The hub of a cargo octocopter is a flat box of two 2 mm aluminium plates whose inner faces are 80 mm apart. Seven posts tie the plates together away from the edges, so that the upper one, which is pressed in flight, cannot bow away from the lower. At each place both plates have a 5.5 mm hole on the same upright axis, reached from outside. A battery rests over some of the posts and loads one with up to 250 N in a hard landing; take the same figure for pull. The middle post passes through 10 mm holes in electrical covers. The hub sees damp air from -15 to 50 °C, and 350 posts are needed a year.

The post must hold 80 mm both in push and pull, and pass a 10 mm hole. A plain round bar does that, turned from 6061-T6 and tapped M5 at both ends, so that a screw through each plate's 5.5 mm hole clamps it.

The diameter is 8 mm. That leaves 1.5 mm of wall round the thread and 1 mm of air in the covers. In pull the weakest section is the threaded end, with about 31 mm² left: 250 N gives 8 MPa. In push the post bears on each plate by a narrow ring, from the plate's 5.5 mm hole to the chamfer at 7 mm: about 15 mm², so 250 N gives 17 MPa. That ring would yield at about 4 kN, well before the post buckled as a column 80 mm long, at about 21 kN, so the thread sets the diameter, not the load. The screws press on the same ring, so they are tightened to 2.5 N m and no more: that clamps with about 2.5 kN, or 170 MPa of the alloy's 276.

Each thread hole is 11 mm deep. A 10 mm screw reaches 8 mm in after passing the plate and cannot bottom before it clamps. Both ends have a 0.5 mm chamfer, and the faces between them seat flat on the plates.

The model, in FreeCAD:

```python
"""Hub spacer."""

import FreeCAD as App
import Part
from FreeCAD import Vector

LEAD_IN = 0.5
HUB_GAP = 80  # between the plates
SPACER_D, SPACER_THREAD = 8, 11


def half_section(outside, inside):
    """The sketch of a turned piece; both lines are (place along the axis, radius), in the same direction."""
    points = [*outside, *reversed(inside)]
    corners = [Vector(r, 0, s) for s, r in points]
    return Part.Face(Part.makePolygon(corners + corners[:1]))


def spacer_profile():
    r = SPACER_D / 2
    return [(0, r - LEAD_IN), (LEAD_IN, r), (HUB_GAP - LEAD_IN, r), (HUB_GAP, r - LEAD_IN)]


outside = spacer_profile()
thread = 5
depth = SPACER_THREAD

length = outside[-1][0]
post = half_section(outside, [(0, 0), (length, 0)]).revolve(Vector(0, 0, 0), Vector(0, 0, 1), 360)
post = post.cut(Part.makeCylinder(thread / 2, depth))
post = post.cut(Part.makeCylinder(thread / 2, depth, Vector(0, 0, length - depth)))

result = post
Part.show(result)
```
